On top of a drone stands a 36 g satellite receiver and compass, held clear of the electronics below. You design the upright between its cap and the foot under the body's lid.

Datum: the floor of the foot's socket. That socket has a 6.2 mm bore and is about 18 mm deep. The cap's socket has the same bore, is 8 mm deep, and its floor lies at 63 mm. Both sockets have a 2 mm cross hole, 4 mm from the floor. The two holes must stay parallel, because they set the compass's heading.

A rough landing can push the receiver sideways with 10 N at a height of 71 mm. Your part must not be magnetic. The receiver's lead is tied alongside. Outdoors, dry, 100 a year.

The compass rules out a steel mast, so this is 6061-T6 tube, sawn to 63 mm to fill the height between the two socket floors. An outside diameter of 6 mm leaves 0.1 mm all round in the bores for adhesive.

The worst bending is where the tube leaves the foot: 10 N x 53 mm over a section modulus of 17 mm³, or about 31 MPa. A 1 mm wall therefore has ample strength, and the mast weighs under 3 g.

Adhesive alone could set at any angle. A 2 mm hole through both walls, 4 mm from each end, takes a cross pin that fixes the heading. Both holes are drilled in one jig without turning the tube, so their directions agree whatever the saw cut is like.

The part in build123d (millimetres):

```python
"""Mast."""

from functools import cache
from build123d import *

MAST_D = 6
MAST_WALL = 1
MAST_L = 63
MAST_PIN_D = 2
MAST_PIN_IN = 4


def facing(point, way):
    """A place whose Z points along way."""
    return Plane(origin=point, z_dir=way).location


def tube(d, wall, length):
    with BuildPart() as piece:
        with BuildSketch():
            Circle(d / 2)
            Circle(d / 2 - wall, mode=Mode.SUBTRACT)
        extrude(amount=length)
    return piece.part


@cache
def make_mast():
    with BuildPart() as mast:
        add(tube(MAST_D, MAST_WALL, MAST_L))
        with Locations(*[facing((0, 0, z), (1, 0, 0)) for z in (MAST_PIN_IN, MAST_L - MAST_PIN_IN)]):
            Hole(MAST_PIN_D / 2)
    return mast.part


result = make_mast()
```
